Please design the bracket that hangs a 3.4 kg box, 243 mm deep, in a 19-inch rack, one on each side. Take x outward from the box's side wall, y back from the front face of the bracket's rack flange, z from half height.

The rack's M6 screws are at x 15.55, z ±15.875, and the flange ends at x 24.3. One unit is 44.45 high. Between wall and rack post there are 8 mm, which must also hold the heads and washers of the M4 screws (3.6 high, 8 across). These screws enter threads in the wall at y 22 and 72, z 0.

With the screws loosened, the box must slide back at least 35 mm, stay level, and clamp anywhere. It must also be earthed through this joint. Set back, the box puts 2.3 N·m on each bracket. We need 8,000 a year, left and right together.

Bending at the rack flange sets the thickness. 2.3 N·m over 31.75 mm puts 72 N on each rack screw, 11.5 mm from the bend. On half the flange's height, 2 mm steel sees about 60 MPa. 1 mm would see four times that, above DC01's yield of about 200.

With the 2 mm leg, heads and washers end 5.6 mm from the wall, inside the 8 available.

One slot serves both screws. It runs from y 22 to 112 between end centres, which gives 40 mm of travel. It is 4.2 wide, only 0.2 over the screws, so with 50 mm between them the box can tilt by about 1 mm over its depth. The slot and its lands are masked from the powder, which keeps the fit close and lets toothed washers make the earth contact.

The shape is symmetrical about half height, so one part fits both sides. 8,000 alike repay a two-station die, followed by one brake bend.

The model, in OpenSCAD:

```openscad
// Ear. One shape for both sides; the origin lies on the housing's wall, at half height.

$fn = 96;

CORNER = 2.5;
WIDTH = 434;
HEIGHT = 43.6;
SCREW_Y = [22, 72];
RACK_W = 482.6;
RACK_HOLES = [465.1, 31.75];
RACK_SLOT = [10, 6.6];
EAR_T = 2;
EAR_HEEL = 11;
EAR_L = 120;
EAR_LEG = 32;
RECESS = 40;  // the box can be set back this far; the close, bare slot keeps it level
EAR_SLOT = 4.2;

reach = (RACK_W - WIDTH) / 2;
slot = SCREW_Y[1] - SCREW_Y[0] + RECESS;

module slot2d(length, d) {
    hull()
        for (side = [-1, 1])
            translate([side * (length - d) / 2, 0])
                circle(d = d);
}

// the bent sheet, with an inside bend radius of its thickness; the outlines trim its far ends
module sheet() {
    module bend(r) {
        offset(r = r)
            translate([2 * EAR_T, 2 * EAR_T])
                square([reach, EAR_L]);
    }

    linear_extrude(HEIGHT + 2, center = true)
        difference() {
            bend(2 * EAR_T);
            bend(EAR_T);
        }
}

// the leg steps down behind its heel, and is slotted
module leg_outline() {
    difference() {
        offset(r = CORNER) offset(delta = -CORNER)
            offset(r = -CORNER) offset(delta = CORNER) {
                square([2 * EAR_HEEL, HEIGHT], center = true);
                translate([0, -EAR_LEG / 2])
                    square([EAR_L, EAR_LEG]);
            }
        translate([SCREW_Y[0] + slot / 2, 0])
            slot2d(slot + EAR_SLOT, EAR_SLOT);
    }
}

module rack_outline() {
    difference() {
        offset(r = CORNER) offset(delta = -CORNER)
            square([2 * reach, HEIGHT], center = true);
        for (side = [-1, 1])
            translate([(RACK_HOLES[0] - WIDTH) / 2, side * RACK_HOLES[1] / 2])
                slot2d(RACK_SLOT[0], RACK_SLOT[1]);
    }
}

intersection() {
    sheet();
    rotate([90, 0, 90])
        linear_extrude(3 * reach, center = true)
            leg_outline();
    rotate([90, 0, 0])
        linear_extrude(3 * EAR_L, center = true)
            rack_outline();
}
```
